- Drives the fast speed of a two-speed model gearbox, always in mesh with a 20-tooth gear of module 0.8, 20 degree pressure angle, on a shaft 15.6 mm away.
- Datum: a shoulder on its own shaft. The shaft is 5 mm with one flat, 2 mm from the axis.
- The mating gear is 5 mm wide, level with the shoulder.
- The next pinion on the same shaft must be held 15.1 mm from the shoulder.
- Between the two, a 17 mm shift ring turns and slides on the other shaft.
- Torque: 0.3 N m, where a clutch slips.
- Greased, enclosed. The maker has no gear-cutting machines. 6,000 a year.

At 15.6 mm and module 0.8 the two gears share 39 teeth, so this one has 19. The load is light: 0.3 N m at 7.6 mm is 40 N, or about 32 MPa at the root of a 5 mm wide tooth.

With no gear cutting in house, the teeth are pressed from steel powder, sintered and hardened for wear. The press also forms the D-shaped bore, 5.1 mm with its flat at 2.05 mm, so no key is needed.

Something must keep the next pinion in place. Instead of a loose sleeve, a plain 8.6 mm hub runs on from the teeth to 15.1 mm. It is smaller than the tooth roots, so the compact still leaves the die in one direction, and it passes the shift ring with 2.8 mm to spare. Its wall is 1.75 mm.

The model, in build123d:

```python
"""High pinion."""

import math
from build123d import *

HIGH_PINION = (0.8, 19, 0)
BACKLASH, PRESSURE_ANGLE = 0.1, 20
GEAR_W = 5
HIGH_X = -90.2
LOW_X = -75.1
SHAFT_D, FLAT, PLAY = 5, 2, 0.1
AXES = {"X": Vector(1, 0, 0), "Y": Vector(0, 1, 0), "Z": Vector(0, 0, 1)}
PLANES = {"X": Plane.YZ, "Y": Plane.XZ, "Z": Plane.XY}  # sketches read (y, z), (x, z) and (x, y)


def polar(radius, degrees, at=(0, 0)):
    return at[0] + radius * math.cos(math.radians(degrees)), at[1] + radius * math.sin(math.radians(degrees))


def poly(*points):
    """A closed outline; a third number rounds that corner."""
    corners, spots = [], [Vector(*p[:2]) for p in points]
    for k, (p, here) in enumerate(zip(points, spots)):
        back, ahead = (spots[k - 1] - here).normalized(), (spots[(k + 1) % len(spots)] - here).normalized()
        if len(p) < 3 or not p[2]:
            corners.append([here])
            continue
        half = math.radians(back.get_angle(ahead)) / 2
        run, inward = p[2] / math.tan(half), (back + ahead).normalized()
        corners.append([here + back * run, here + inward * (p[2] / math.sin(half) - p[2]), here + ahead * run])
    edges = []
    for corner, following in zip(corners, corners[1:] + corners[:1]):
        if len(corner) == 3:
            edges.append(Edge.make_three_point_arc(*corner))
        if (following[0] - corner[-1]).length > 1e-6:
            edges.append(Edge.make_line(corner[-1], following[0]))
    face = Face(Wire(edges))
    return face if face.normal_at().Z > 0 else -face


def rect(u0, u1, v0, v1, r=0):
    return poly((u0, v0, r), (u1, v0, r), (u1, v1, r), (u0, v1, r))


def disc(d, at=(0, 0)):
    return Face(Wire.make_circle(d / 2, Plane((*at, 0))))


def flatted(d, flat, sides=1):
    """A round with a flat at that distance from the axis on its +u side, or with one on each side."""
    return disc(d) & rect(-flat if sides == 2 else -d, flat, -d, d)


def lay(axis, sketch, at):
    return sketch.moved(Location(AXES[axis] * at) * PLANES[axis].location)


def prism(axis, sketch, start, end, draft=0):
    """The sketch extruded along an axis from start to end, narrowing by the draft as it goes."""
    way, solids = AXES[axis] * math.copysign(1, end - start), []
    for face in lay(axis, sketch, start).faces():
        solid = Solid.extrude(face, AXES[axis] * (end - start))
        if draft:
            sides = [f for f in solid.faces() if abs(f.normal_at().dot(way)) < 1e-6]
            solid = solid.draft(sides, Plane(AXES[axis] * start, z_dir=way), draft)
        solids.append(solid)
    return solids[0] if len(solids) == 1 else Compound(solids)


def each(sketches):
    return sketches if isinstance(sketches, list) else [sketches]


def pad(axis, sketches, start, end, draft=0):
    add([prism(axis, sketch, start, end, draft) for sketch in each(sketches)])


def tip_radius(gear):
    return gear[0] * (gear[1] / 2 + 1 + gear[2])


def flank(module, teeth, shift, depth=1.25):
    """(radius, half the tooth's angle) of an involute tooth, from depth modules under the pitch line to its tip."""
    alpha, pitch = math.radians(PRESSURE_ANGLE), module * teeth / 2
    base, root, tip = pitch * math.cos(alpha), pitch + module * (shift - depth), pitch + module * (shift + 0.95)
    at_base = (math.pi / 2 + 2 * shift * math.tan(alpha) - BACKLASH / module / 2) / teeth + math.tan(alpha) - alpha
    start = max(base, root)
    involute = [(r, math.degrees(at_base - math.tan(a := math.acos(min(base / r, 1))) + a)) for r in (start, (start + tip) / 2, tip)]
    return [(root, involute[0][1] + 0.4), *involute] if base > root + 0.05 else involute


def toothed(gear):
    """A spur gear's outline, with fully rounded roots and a tooth on the +u axis."""
    points, pitch, root, edges = flank(*gear, 0.95), 360 / gear[1], tip_radius(gear) - 2.25 * gear[0], []
    for k in range(gear[1]):
        up, down = ([polar(r, k * pitch + way * a) for r, a in points] for way in (-1, 1))
        edges += [Edge.make_three_point_arc(*side[-3:]) for side in (up, down)] + [Edge.make_line(*side[:2]) for side in (up, down) if len(side) > 3]
        edges += [Edge.make_line(up[-1], down[-1]), Edge.make_three_point_arc(down[0], polar(root, (k + 0.5) * pitch), polar(points[0][0], (k + 1) * pitch - points[0][1]))]
    face = Face(Wire(edges))
    return face if face.normal_at().Z > 0 else -face


def keyed_bore(d=SHAFT_D, flat=FLAT, sides=1):
    return flatted(d + PLAY, flat + PLAY / 2, sides)


with BuildPart() as pinion:
    pad("Z", toothed(HIGH_PINION) - keyed_bore(), 0, GEAR_W)
    pad("Z", disc(8.6) - keyed_bore(), GEAR_W, LOW_X - HIGH_X)

result = pinion.part
```
